This shell closes a folding quadcopter from above and guides its four arms; yearly need 200,000. From the ground on the centreline, midway between the folds (x left, y aft, z up), the fold axes stand at x ±23.5, y ±32.5 mm. The hubs have 4 mm bores, tops at z 50 (front) and 20 (rear), and seats in the lower body at z 40.1 and 10.1, where 1.7 mm screws come from below. Each hub's lowest 2.3 mm carries a 12.4 mm cam that drops 0.4 mm at both ends of the fold; arms must let go at 65 to 85 mN m. Each carries 0.95 N, 74 mm out, and three motor leads that leave by the hub's top, beside the bore. The rim of the lower body, and of the nose trim ahead of y -63.5, lies at z 48.7 at the nose, then 50.5, 34.6 from y -15.8 to 12.6, and 20.5 aft. Further screws sit at (±21.5, -48, 50.6) and (0, 38.6, 49). A button, lenses and a tail strip show through, and the battery's bay, 31 mm wide and up to z 29.1, opens at the tail.

One piece has to be cover, upper pivot and arm lock, so I mould it in ABS, which is springy enough for a snap tongue and takes paint. The skin is mostly 1.1 mm thick, and thicker under the grooves in front.

Four posts, 3.7 mm at the tip with 0.6 degrees of draft, hang down through the hubs to their seats. Each has a 1.35 mm pilot 6.5 mm deep, so the screw clamps the shells together at the pivot. Short ribs beside the posts keep the hubs down.

Beside each post hangs a tongue 14.3 mm long, tapering from 2.15 to 1.1 mm. Its nose is drawn 0.3 mm into the cam and rises another 0.4 mm to let go. The cam's top edge lifts it 12.2 mm below the root. A uniform tongue of the root's thickness would see 1.5 x 2.15 x 0.7 / 12.2² = 1.5 % strain there, and the taper lowers that; ABS bears it for the second or so that a fold takes. The 0.3 mm stays in the tongue for good, at up to 0.65 %, and ABS slackens under it. Were all of it lost, the arms would let go at 0.4 / 0.7 = 57 % of the first torque, below the 65 mN m asked, so the let-go must be measured on shells aged with their arms fitted before the mould is passed. A web gives the rear tongues the free length of the front ones.

The model, in FreeCAD:

```python
"""Top shell."""

import math

import FreeCAD as App
import Part
from FreeCAD import Vector

WALL = 1.1
DRAFT = 1.0  # degrees
FINE_DRAFT = 0.6  # on ribs, posts and bores
PLAY = 0.1  # between moulded pieces
BOND = 0.05  # glue line
ST17 = dict(pilot=1.35, boss=3.6, clear=1.9, sink=3.6)
ST12 = dict(pilot=1.0, boss=3.0, clear=1.4, sink=2.5)
HINGE_X, HINGE_Y = 23.5, 32.5
ARM_TOP = {"front": 50.5, "rear": 20.5}
SPLAY = 27  # open arm from abeam
ROOT_DEPTH = 10.3
ROOT_DROP = 0.5
POST_D = 3.7
DETENT_AT = 100
DETENT_PRELOAD = 0.3
DETENT_LIFT = 0.4
DETENT_FLANK = 45
CAM_D = 12.4
TONGUE_ROOT, TONGUE_TIP, TONGUE_FLARE = 4.2, -10.1, 0.5
TONGUE = {TONGUE_TIP: [(6.15, -2), (7.25, -1.5), (7.25, 1.5), (6.15, 2)], TONGUE_ROOT: [(5.25, -3.7), (7.4, -3.3), (7.4, 2.1), (5.25, 3.8)]}  # sections, x outward from the fold axis
FRONT_SEAM, WAIST_SEAM, REAR_SEAM = ARM_TOP["front"], 34.6, ARM_TOP["rear"]
NOSE = [(0, -78.8), (8, -77.7), (15, -74.6), (21.3, -69.3), (25.6, -62), (27.8, -51), (28.8, -38), (28.9, -24.5)]
WAIST = [(20.3, -15.5), (17.6, 32.5), (13.4, 43.2)]
WAIST_LEAN = 3.5
TAIL_LEAN = 12
TAIL_Y = 47.7
SHOULDER = [(16.8, 8.8), (30.2, 23), (28.4, 38), (16.4, TAIL_Y)]
SHOULDER_Z, SHOULDER_FALL, SHOULDER_RAKE = 32.3, 0.5, 0.12  # height at the tail; slopes outward and aft
NOSE_SEAM = 48.7
SEAM = [(-75.4, NOSE_SEAM), (-71, FRONT_SEAM), (-16.6, FRONT_SEAM), (-15.8, WAIST_SEAM), (12.6, WAIST_SEAM), (13.2, REAR_SEAM)]
ROOF_X = (0, 8, 15, 20, 25, 32)
ROOF = {-84: (47.0, 46.5, 45.2, 43.7, 41.2, 36.2), -78: (51.1, 50.8, 50.3, 49.4, 46.9, 41.5), -72: (53.8, 53.6, 53.9, 53.4, 51.0, 45.5),
        -63: (56.3, 56.0, 56.5, 56.6, 54.5, 48.6), -51: (58.2, 58.0, 57.8, 58.0, 56.2, 50.4), -35: (59.1, 58.9, 58.4, 57.8, 55.6, 50.0),
        -14: (58.7, 58.5, 58.1, 57.5, 55.3, 49.8), 8: (56.6, 56.4, 56.0, 55.4, 53.3, 48.0), 26: (54.2, 54.0, 53.5, 52.9, 50.8, 45.5),
        38: (51.8, 51.6, 51.0, 50.3, 48.2, 43.0), 50: (46.5, 46.3, 45.7, 45.0, 43.0, 38.0)}
ROOF_SLOPE, FLUTE_PAD = (1.05, 1.05, 1.05, 1.15, 1.3, 1.5), 0.7  # wall measured upright; more under the flutes
EDGE_R, TAIL_R, SHOULDER_R = 0.7, (8, 1.5), 1.5  # blends: round the crown, down the tail's corners, down the shoulders'
FLUTES = [[(-33, 6.2, 6.6, 7.4, -0.1), (-45, 5.8, 6.3, 8.0, 0.4), (-56, 5.2, 5.8, 7.8, 0.6), (-66, 4.0, 4.6, 5.9, 0.5), (-76, 2.8, 3.1, 3.6, -0.1)],
          [(-22, 19.4, 20.0, 20.6, -0.1), (-36, 15.4, 18.2, 20.6, 0.6), (-49, 11.8, 14.6, 17.8, 0.9), (-62, 8.0, 10.2, 12.8, 1.0), (-72, 5.0, 6.9, 9.2, 0.9), (-81, 2.8, 4.6, 6.8, 0.7)]]
EYE = [(-70, 13.0, 14.6), (-67.5, 13.5, 18.8), (-63.5, 15.0, 22.4), (-59, 17.2, 24.6), (-55, 19.4, 25.5), (-52, 21.8, 25.4)]
T_LENS = [(1.2, 6.8), (2.9, 32), (7.6, 32.8), (8.6, 31.2), (10.7, 34.4), (8.8, 36.2)]
STRIP_Y, STRIP_W = 40.8, 24.4
STRIP = [(0, 47.4, 53.3), (6, 47.9, 53.0), (STRIP_W / 2, 49.4, 51.0)]  # x, foot, crest
TAIL_SCREW_Y, TAIL_POST_Z = 38.6, 49
BUTTON_Y = -14
BUTTON_D = 8.6
BUTTON_SEAT = 54.5
BUTTON_FREE = 0.5  # over its flange, so that no sum of tolerances holds the switch down
BUTTON_ARM, BUTTON_PEGS, BUTTON_PEG_D = (1.4, 1, 15), [(-3, -16.8), (3, -16.8)], 1.4  # spring arms: width, thickness, reach from the stem
NOSE_SCREW, NOSE_POST_Z = (21.5, -48), 50.6
TUNNEL_X = 15.5
TUNNEL_Z = (13.6, 29.1)


def tan(degrees):
    return math.tan(math.radians(degrees))


def both(half):
    """A whole outline, anticlockwise, from its +x half."""
    return [*half, *[(-x, y) for x, y in half[::-1] if x]]


def rect(x0, x1, y0, y1):
    return [(x0, y0), (x1, y0), (x1, y1), (x0, y1)]


def inset(points, by):
    """An anticlockwise outline moved inward, by one amount or by one for each edge."""
    by = by if isinstance(by, list) else [by] * len(points)
    ways = [(Vector(*b) - Vector(*a)).normalize() for a, b in zip(points, points[1:] + points[:1])]
    moved = []
    for k, (x, y) in enumerate(points):
        u, v = ways[k - 1], ways[k]
        turn = u.x * v.y - u.y * v.x
        moved.append((x + (by[k - 1] * v.x - by[k] * u.x) / turn, y + (by[k - 1] * v.y - by[k] * u.y) / turn))
    return moved


def polygon(points):
    return Part.makePolygon([*points, points[0]])


def spline(points, parameters):
    curve = Part.BSplineCurve()
    curve.interpolate(Points=points, Parameters=[float(p) for p in parameters])
    return curve.toShape()


def rim(points, z, r=0):
    """An outline at height z, its corners rounded to r."""
    corners = [Vector(x, y, z) for x, y in points]
    if not r:
        return polygon(corners)
    arcs = []
    for before, corner, after in zip(corners[-1:] + corners, corners, corners[1:] + corners[:1]):
        u, v = (before - corner).normalize(), (after - corner).normalize()
        half = u.getAngle(v) / 2
        cut = r / math.tan(half)
        middle = corner + (u + v).normalize() * (r / math.sin(half) - r)
        arcs.append((corner + u * cut, middle, corner + v * cut))
    return Part.Wire([edge for arc, following in zip(arcs, arcs[1:] + arcs[:1]) for edge in (Part.Arc(*arc).toShape(), Part.makeLine(arc[2], following[0]))])


def ruled(*rims):
    """A solid through outlines of like corners, straight from each to the next."""
    sides = [Part.makeRuledSurface(*edges) for low, high in zip(rims, rims[1:]) for edges in zip(low.Edges, high.Edges)]
    skin = Part.makeCompound([Part.Face(rims[0]), *sides, Part.Face(rims[-1])])
    skin.sewShape()
    return Part.makeSolid(skin.Shells[0])


def drafted(points, root, tip, lean=DRAFT):
    """An outline at height root, raised or sunk to tip, narrowing by its draft."""
    narrow = abs(tip - root) * tan(lean)
    return Part.makeLoft([rim(points, root), rim(inset(points, narrow), tip)], True, True)


def peg(x, y, root, tip, d, lean=FINE_DRAFT, at_tip=False):
    """A round boss, post or cored hole of diameter d at its root, or at its tip."""
    height = abs(tip - root)
    narrow = height * tan(lean)
    base, way = Vector(x, y, root), Vector(0, 0, math.copysign(1, tip - root))
    r = d / 2 + narrow * at_tip
    return Part.makeCone(r, r - narrow, height, base, way) if lean else Part.makeCylinder(r, height, base, way)


def pilot(x, y, mouth, bottom, size):
    """The hole for a thread-forming screw, with its lead-in."""
    return peg(x, y, mouth, bottom, size["pilot"], 0).fuse(peg(x, y, mouth, mouth + math.copysign(0.3, bottom - mouth), size["pilot"] + 0.4, 40))


def across(profile, half=60):
    """A side profile (y, z), run right across the drone."""
    return Part.Face(polygon([Vector(-half, y, z) for y, z in profile])).extrude(Vector(2 * half, 0, 0))


def along(profile, half=30):
    """A profile (x, z), run along y."""
    return Part.Face(polygon([Vector(x, -half, z) for x, z in profile])).extrude(Vector(0, 2 * half, 0))


def mirrored(shape, normal):
    """A solid's mirror image in the plane through the origin."""
    return Part.makeCompound([shape]).mirror(Vector(0, 0, 0), normal).Solids[0]


def pair(*shapes):
    """Shapes on the +x side, with their mirror images."""
    return [*shapes, *[mirrored(shape, Vector(1, 0, 0)) for shape in shapes]]


def one(shape):
    return max(shape.Solids, key=lambda s: s.Volume)


def turned(shape, angle):
    return shape.rotated(Vector(0, 0, 0), Vector(0, 0, 1), angle)


def fore(end):
    return -1 if end == "front" else 1


def hinge_frame(end, side):
    """Where an arm's own frame lies when it is open."""
    angle = 90 + side * (fore(end) * SPLAY - 90)
    return App.Placement(Vector(side * HINGE_X, fore(end) * HINGE_Y, ARM_TOP[end]), App.Rotation(Vector(0, 0, 1), angle))


def at_hinge(shape, end):
    """A feature drawn in the arm's frame, at the +x hinge of that end."""
    shape = shape if end == "rear" else mirrored(shape, Vector(0, 1, 0))
    return shape.transformed(hinge_frame(end, 1).toMatrix())


def roof(wall=0.0):
    """All that lies under the crown of the top shell, or under its inside."""
    sections = []
    for y, heights in ROOF.items():
        pad = FLUTE_PAD * min(wall / WALL, 1) * (y < -20)
        half = [(x, z - wall * slope - pad * (x < 22)) for x, z, slope in zip(ROOF_X, heights, ROOF_SLOPE)]
        points = [Vector(x, y, z) for x, z in both(half)[len(half):] + half]
        low = [points[-1], Vector(ROOF_X[-1], y, 25), Vector(-ROOF_X[-1], y, 25), points[0]]
        sections.append(Part.Wire([spline(points, [p.x for p in points]), *map(Part.makeLine, low, low[1:])]))
    return Part.makeLoft(sections, True, False, False, 8)


under_crown = roof()


def roof_z(x, y):
    upright = Part.makeLine(Vector(x, y, 30), Vector(x, y, 80))
    return max(v.Z for v in under_crown.common(upright).Vertexes)


def plan(z, aft, insets):
    """The outline at height z: the curve of the nose, then straight through the points aft. insets: for the nose and each edge after it."""
    half = [insets[0]] * (len(NOSE) - 1) + list(insets[1:-1])
    points = [Vector(x, y, z) for x, y in inset(both(NOSE + aft), half + [insets[-1]] + half[::-1])]
    count = len(NOSE)
    curve, corners = points[1 - count:] + points[:count], points[count - 1:len(points) + 2 - count]
    steps = [(Vector(*b) - Vector(*a)).Length for a, b in zip(NOSE, NOSE[1:])]
    run = [sum(steps[:k]) for k in range(count)]
    return Part.Wire([spline(curve, [-s for s in run[:0:-1]] + run), *map(Part.makeLine, corners, corners[1:])])


def canopy(wall=0.0):
    """The top shell as one solid, before the seam trims it; with a wall, the room inside."""
    leans = (DRAFT, DRAFT, WAIST_LEAN, WAIST_LEAN, TAIL_LEAN)
    sides = Part.makeLoft([plan(z, WAIST, [wall + (z - FRONT_SEAM) * tan(a) for a in leans]) for z in (28.5, 62)], True, True)
    if not wall:
        for (x, y), r in zip(WAIST[1:], TAIL_R):
            sides = sides.makeFillet(r, [e for e in sides.Edges if e.BoundBox.ZLength > 30 and abs(e.CenterOfMass.y - y) < 3])
    hull = one(sides.common(roof(wall)))
    if not wall:
        crown = max(hull.Faces, key=lambda f: f.CenterOfMass.z)
        hull = hull.makeFillet(EDGE_R, crown.Edges)
    top, knee = SHOULDER_Z - 1.15 * wall, SHOULDER[-1][0]

    def section(y):
        return polygon([Vector(x, y, z + (TAIL_Y - y) * SHOULDER_RAKE) for x, z in both([(35, 5), (35, top - (35 - knee) * SHOULDER_FALL), (knee, top)])])

    shoulders = drafted(inset(both(SHOULDER), wall - 2 * tan(2 * DRAFT)), REAR_SEAM - 2, 40, 2 * DRAFT)
    if not wall:
        shoulders = shoulders.makeFillet(SHOULDER_R, [e for e in shoulders.Edges if e.BoundBox.ZLength > 10 and abs(e.CenterOfMass.x) > HINGE_X])
    shoulders = one(shoulders.common(Part.makeLoft([section(5), section(50)], True, True)))
    if not wall:
        shoulders = shoulders.makeFillet(0.5, [e for e in shoulders.Edges if e.BoundBox.ZMin > REAR_SEAM + 4 and e.CenterOfMass.y > SHOULDER[0][1] + 4 and abs(e.CenterOfMass.x) > knee + 1])
    return one(hull.fuse(shoulders))


def shoulder_mouth():
    """Carries the room of the waist down into the rear shoulders."""
    x = waist_x(SEAM[-1][0]) - WALL + 0.4
    return drafted(rect(-x, x, SEAM[-1][0] - 4, SEAM[-1][0] + 3), REAR_SEAM - 1, 30.5, FINE_DRAFT)


def under_seam():
    return across([(-120, NOSE_SEAM), *SEAM, (90, REAR_SEAM), (90, -40), (-120, -40)])


def waist_x(y):
    (x0, y0), (x1, y1) = WAIST[:2]
    return x0 + (x1 - x0) * (y - y0) / (y1 - y0) + (FRONT_SEAM - WAIST_SEAM) * tan(WAIST_LEAN)


def battery_notch():
    return drafted(rect(-TUNNEL_X - 0.2, TUNNEL_X + 0.2, TAIL_Y - 3, TAIL_Y + 3), REAR_SEAM - 1, TUNNEL_Z[1] + PLAY)


def flute(rows):
    """A V groove that follows the crown."""
    def section(y, inner, root, outer, depth):
        foot = Vector(root, y, roof_z(root, y) - depth)
        lips = [Vector(x, y, roof_z(x, y) + max(-3 * depth, 0)) for x in (inner, outer)]
        lips = [foot + (lip - foot) * 1.6 for lip in lips]
        return polygon([foot, lips[1], Vector(root, y, foot.z + 3), lips[0]])
    return Part.makeLoft([section(*row) for row in rows], True, False, False, 8)


def eye():
    """The +x eye's opening."""
    sections = [polygon([Vector(inner, y, 62), Vector(outer, y, 62), Vector(outer, y, 46), Vector(inner, y, 46)]) for y, inner, outer in EYE]
    return Part.makeLoft(sections, True, False, False, 8)


def t_shape():
    return Part.Face(rim(both(T_LENS), 47, 0.4)).extrude(Vector(0, 0, 13))


def strip_seat():
    """The notch in the tail's top edge that takes the raised strip."""
    foot = [Vector(x, STRIP_Y, z) for x, z, _ in STRIP]
    a, b = foot[-1], Vector(-foot[-1].x, foot[-1].y, foot[-1].z)
    up = [a, a + Vector(0.15, 0, 8), b + Vector(-0.15, 0, 8), b]
    return Part.Face(Part.Wire([Part.Arc(b, foot[0], a).toShape(), *map(Part.makeLine, up, up[1:])])).extrude(Vector(0, 8, 0))


def detent_nose(tip, reach, flat=0.2):
    """The outline of a detent's nose, from its tip out to radius reach."""
    half = flat + (reach - tip) / tan(DETENT_FLANK)
    return [(tip, -flat), (reach, -half), (reach, half), (tip, flat)]


def detent_tongue(end):
    """In the arm's frame: the tapered tongue that hangs from the top shell, drawn as moulded. Fitted, its nose presses on a flank of the hub's cam, and so the arm against its stop."""
    root, tip = TONGUE[TONGUE_ROOT], CAM_D / 2 - DETENT_LIFT - DETENT_PRELOAD
    flare = [(TONGUE_ROOT + 1.2, TONGUE_FLARE), (14, TONGUE_FLARE + 0.1)] if end == "front" else [(14, 0.1)]
    blade = ruled(*[rim(outline, z, 0.4) for z, outline in TONGUE.items()], *[rim(inset(root, -grow), z, 0.4 + grow) for z, grow in flare])
    nose = drafted(inset(detent_nose(tip, tip + 1), (TONGUE_TIP - TONGUE_ROOT) * tan(FINE_DRAFT)), TONGUE_ROOT, TONGUE_TIP, FINE_DRAFT)
    ramp = along([(tip + 1.1, TONGUE_TIP - 0.1), (tip - 0.6, TONGUE_TIP + 1.6), (tip - 0.6, TONGUE_TIP - 0.1)], 3)
    return turned(one(blade.fuse(nose.cut(ramp))), DETENT_AT)


def hinge_post(end):
    """In the arm's frame: the screw post and the tongue, and three ribs that keep the hub down, clear of the leads' swing."""
    post = peg(0, 0, 16, -ROOT_DEPTH - PLAY, POST_D, FINE_DRAFT, True)
    ribs = [turned(drafted(rect(0, reach, -0.6, 0.6), 14, -ROOT_DROP + PLAY, FINE_DRAFT), a) for a, reach in ((30, 3.6), (180, 3), (335, 3.6))]
    return [post.makeChamfer(0.35, min(post.Faces, key=lambda f: f.CenterOfMass.z).Edges), detent_tongue(end), *ribs]


seat = -ROOT_DEPTH - PLAY
posts = {end: hinge_post(end) for end in ARM_TOP}
button_pegs, button_arms = [(x, BUTTON_Y + y) for x, y in BUTTON_PEGS], BUTTON_SEAT - BUTTON_FREE
web = turned(drafted(rect(0, CAM_D / 2 + 4.3, -0.7, 0.7), 14, TONGUE_ROOT + 0.2, FINE_DRAFT), DETENT_AT)  # gives the rear tongue the length of the front one

# all that is open inside the shell and below its seam
room = canopy(WALL).fuse(shoulder_mouth()).fuse(under_seam())
room = room.cut(pair(*[at_hinge(feature, end) for end in ARM_TOP for feature in posts[end]], at_hinge(web, "rear")))
room = room.cut(pair(peg(*NOSE_SCREW, 60, NOSE_POST_Z, ST17["boss"], at_tip=True)))
room = room.cut([peg(0, BUTTON_Y, 60, BUTTON_SEAT, BUTTON_D + 2.6, at_tip=True), peg(0, TAIL_SCREW_Y, 54, TAIL_POST_Z, 4.2, at_tip=True)])
room = room.cut([peg(x, y, 60, button_arms + BOND, BUTTON_PEG_D + 1.4, at_tip=True) for x, y in button_pegs])
room = room.cut([peg(x, y, button_arms + 0.5, button_arms - BUTTON_ARM[1] - 0.5, BUTTON_PEG_D, 2) for x, y in button_pegs])

shell = canopy().cut(pair(*map(flute, FLUTES)))
# the posts and tongues reach down past the seam
shell = shell.fuse(Part.makeBox(80, 60, 15, Vector(-40, 0, 5)))
shell = shell.cut(room)
shell = shell.cut(pair(*[at_hinge(pilot(0, 0, seat, seat + 6.5, ST17), end) for end in ARM_TOP], pilot(*NOSE_SCREW, NOSE_POST_Z, NOSE_POST_Z + 4.5, ST17)))
shell = shell.cut([battery_notch(), *pair(eye()), t_shape(), strip_seat()])
shell = shell.cut(peg(0, BUTTON_Y, 61, BUTTON_SEAT - 1, BUTTON_D + 0.3, at_tip=True))
shell = shell.cut([peg(0, TAIL_SCREW_Y, 54, TAIL_POST_Z + 1.2, ST12["sink"], at_tip=True), peg(0, TAIL_SCREW_Y, 52, TAIL_POST_Z - 1, ST12["clear"], 0)])

result = one(shell)
Part.show(result)
```
